- A large hinged window closes a cabinet's front. This part backs a rubber buffer, on which one side edge of the pane comes to rest.
- The cabinet's front line is upright to 930 mm above the floor, then curves back on a radius of 1200 mm. The pane's inner face lies 7 mm behind that line.
- The buffer is 12 mm wide and 2 mm thick. It runs from 897 mm up to the front line's point at 1500 mm, and starts 4 mm from the cabinet's side wall.
- That wall is 1.5 mm steel sheet, square to the pane.
- As the window opens, a screw head on its gas spring passes 21.5 mm from the wall. A lip on the window's lower rail passes below, up to 881 mm.
- Load: the window closed by hand. Indoors, some flux vapour.
- One at each side of the window, 240 a year.

A narrow strip that follows the pane is enough, because it only backs the rubber. It is laser cut from 1.5 mm DC01, rolled, and welded by one long edge to the side wall, which is equally thick. It is coated with the cabinet.

Its front face lies 7 + 2 = 9 mm behind the front line. So it is straight for the first 33 mm and then has a radius of 1200 − 9 = 1191 mm, about 622 mm in all.

The width is 20 mm. That leaves 4 mm of steel on both sides of the 12 mm rubber, and 1.5 mm to the screw head that swings past. A strip 22 mm wide would be struck by it.

The lower end stops at 897 mm with the rubber, 16 mm above the path of the rail's lip. With no holes and two like edges, the same piece fits either side of the window.

The model, in FreeCAD:

```python
"""Window ledge."""

import math
import FreeCAD as App
import Part
from FreeCAD import Vector

FRONT_R, FRONT_Z = 1200, 930  # the upper front curves back on this radius from this height
SKIN = 1.5
LEDGE_W, LEDGE_STRIP_T = 20, 2
WINDOW_RAIL_T = 2
PANE_T = 5
UPPER_RAIL_Z = 1500
PANE_Z = (897, 1530)
RIB_D = 20
RIB_IN = (WINDOW_RAIL_T + PANE_T, WINDOW_RAIL_T + PANE_T + RIB_D)  # behind the front's face
RIGHT = Vector(1, 0, 0)


def polar(radius, angle, centre=(0, 0)):
    return centre[0] + radius * math.cos(math.radians(angle)), centre[1] + radius * math.sin(math.radians(angle))


def front(z, inset=0):
    """The point at x = 0 that lies inset behind the curved front's point at height z."""
    if z <= FRONT_Z:
        return Vector(0, inset, z)
    y, z = polar(FRONT_R - inset, 180 - math.degrees(math.asin((z - FRONT_Z) / FRONT_R)), (FRONT_R, FRONT_Z))
    return Vector(0, y, z)


def front_band(z0, z1, near, far):
    """The section of what follows the front from z0, below the curve, to z1, between two insets."""
    middle = (FRONT_Z + z1) / 2
    edges = [
        Part.LineSegment(front(z0, near), front(z0, far)),
        Part.LineSegment(front(z0, far), front(FRONT_Z, far)),
        Part.Arc(front(FRONT_Z, far), front(middle, far), front(z1, far)),
        Part.LineSegment(front(z1, far), front(z1, near)),
        Part.Arc(front(z1, near), front(middle, near), front(FRONT_Z, near)),
        Part.LineSegment(front(FRONT_Z, near), front(z0, near)),
    ]
    return Part.Face(Part.Wire([edge.toShape() for edge in edges]))


band = front_band(PANE_Z[0], UPPER_RAIL_Z, RIB_IN[0] + LEDGE_STRIP_T, RIB_IN[0] + LEDGE_STRIP_T + SKIN)
ledge = band.extrude(RIGHT * LEDGE_W)

result = ledge
Part.show(result)
```
